Please design the control panel of a robot vacuum cleaner. It covers three touch keys and a row of lamps, which must shine through it and stay unseen when off.

Sizes run from the body's centre, y rearward, and heights from the deck that the panel sits on.
- The deck has four wells, 5.1 wide and 5 deep, at (±66, -104), (0, -80.5) and (0, -123.7). Each has a 2.5 hole through its 2 mm floor.
- The lid's edge is at y = -70.3. From (±70.3, -70.3) it runs outward and forward at 45° to (±86.8, -86.8), and from there the trim runs on, 0.4 nearer the panel. As the lid opens, its front edge swings down and forward to y = -71.5.
- For the lid's corners the deck has two open pockets, from x = ±66 to ±92.5 and from y = -88.6 rearward.
- In front, a bumper moves outside a radius of 141. In the middle it comes back to y = -131.3.
- Foam light chambers and key pads reach 4.5 high and want squeezing by about 1.
- The keys are at x = 0 and ±22, y = -110. The middle one starts the robot and must be found by touch.

Expect a fingertip of 10 N. We need 100,000 a year.

Lamps that show only when lit call for a tinted clear plastic, so the panel is polycarbonate, moulded in a polished cavity. The wide gate is on the rear edge, beside the lid. Its stub is trimmed flush, since the opening lid passes within 0.4 of that edge.

The skin is 2 mm thick and its underside lies 3.5 above the deck, which presses the foam's top down from 4.5 to 3.5. Taken as a strip 50 wide over 54 mm, a 10 N fingertip causes 135 N mm / 33 mm³ = 4 MPa, far below what polycarbonate bears.

A 1.6 mm rim stands on the deck, save over the two pockets. It bridges each over 27 mm, where 10 N on the rim alone causes 68 N mm / 8.1 mm³ = 8.4 MPa, which is harmless too. Four bosses, 4.6 across, go down into the wells, where they locate the panel and take 2.2 mm screws from below. No screw shows on top, and the bosses must not show either. Holes that stopped 2.5 short of the skin would leave solid ends, 4.7 across under 2 mm, and these would leave sink marks in the polished face. So the holes run on to the skin, 8.5 deep, and a ring 1 wide and 0.6 deep thins the skin to 1.4 round each boss. Even if the whole strip were that thin, the fingertip would cause only 135 N mm / 16.3 mm³ = 8.3 MPa. The holes are 1.9 wide, about 0.85 × 2.2, because polycarbonate tends to crack round a thread-forming screw and 1.7 would be tight.

The rear edge is at y = -71.9, 1.6 from the lid. The front edge curves back to y = -129 in the middle, 2.3 behind the bumper's farthest reach. A dish 14.6 wide and 0.3 deep marks the start key. The top edge has a 0.8 chamfer. No hole goes through the skin: no key or lamp needs one, and it would let water in and draw a weld line in the polished face.

CAD program (CadQuery, mm):

```python
"""Control panel. Here z runs from the floor, and the deck is at z = 71; +x is the robot's left."""

import math
import cadquery as cq

WALL = 2
THIN = 1.6
DRAFT = 0.6
LEAD_IN = 0.3
TOP = 76.5
DECK = 71
BROW_R = 140
PILOT = 1.9  # wide enough for polycarbonate
BOSS = 4.6
PILOT_L = 6
LID_FRONT = -70.3
TRIM_SEAT = 66
PANEL_REAR, PANEL_NOSE, PANEL_CHEEK = -71.9, -129, 15.5
RELIEF_D, RELIEF = 6.8, 0.6  # the ring of thinner skin round each boss
TOUCH_Y = -102.5
KEYS = [(-22, -7.5), (0, -7.5), (22, -7.5)]
PANEL_SCREWS = [(66, -104), (-66, -104), (0, -80.5), (0, -123.7)]


def lean(high, angle=DRAFT):
    """How far a wall leans in over its height."""
    return high * math.tan(math.radians(angle))


def cone(at, r0, r1, z0, z1):
    return cq.Workplane(obj=cq.Solid.makeCone(r0, r1, z1 - z0, cq.Vector(*at, z0), cq.Vector(0, 0, 1)))


def panel_field(rear, high):
    """The control panel's side of the joint with the lid and the trim."""
    corner = -LID_FRONT + 0.2 * (rear - LID_FRONT)
    return (
        cq.Workplane("XY", origin=(0, 0, DECK))
        .polyline([(corner, rear), (-corner, rear), (-corner - 90, rear - 90), (corner + 90, rear - 90)])
        .close()
        .extrude(high, taper=DRAFT)
    )


def panel_block(top, inset=0):
    """The panel's plan, raised from the deck with draft."""
    high = top - DECK
    cheek_x = BROW_R * math.sin(math.radians(PANEL_CHEEK))
    cheek_y = -BROW_R * math.cos(math.radians(PANEL_CHEEK))
    sag = PANEL_NOSE - cheek_y
    nose_r = (cheek_x ** 2 + sag ** 2) / (2 * sag)
    brow = cone((0, 0), BROW_R - inset, BROW_R - inset - lean(high), DECK, top)
    nose = cone((0, PANEL_NOSE - nose_r), nose_r + inset, nose_r + inset + lean(high), DECK, top)
    return brow.cut(nose).intersect(panel_field(PANEL_REAR - inset, high))


panel = panel_block(TOP).faces(">Z").edges().chamfer(0.8)
panel = panel.cut(panel_block(TOP - WALL, THIN))

# Each boss stands in a shallow recess and is cored up to the skin, against sink marks
reliefs = (
    cq.Workplane("XY", origin=(0, 0, TOP - WALL))
    .pushPoints(PANEL_SCREWS)
    .circle(RELIEF_D / 2)
    .extrude(RELIEF)
)
panel = panel.cut(reliefs)

boss_root, core_end, pilot_end = TOP - WALL + RELIEF, TOP - WALL, TRIM_SEAT + PILOT_L
boss = (
    cq.Workplane("XZ")
    .polyline([
        (0, boss_root),
        (BOSS / 2 + lean(boss_root - TRIM_SEAT), boss_root),
        (BOSS / 2, TRIM_SEAT),
        (PILOT / 2 + LEAD_IN, TRIM_SEAT),
        (PILOT / 2, TRIM_SEAT + LEAD_IN),
        (PILOT / 2, pilot_end),
        (PILOT / 2 - lean(core_end - pilot_end), core_end),
        (0, core_end),
    ])
    .close()
    .revolve(360, (0, 0), (0, 1))
)
for x, y in PANEL_SCREWS:
    panel = panel.union(boss.translate((x, y, 0)))  # they also locate it in the deck's wells

# A shallow dish marks the start key
dish = cone((KEYS[1][0], TOUCH_Y + KEYS[1][1]), 13 / 2, 13 / 2 + lean(0.3, 70), TOP - 0.3, TOP)
panel = panel.cut(dish)

result = panel
```
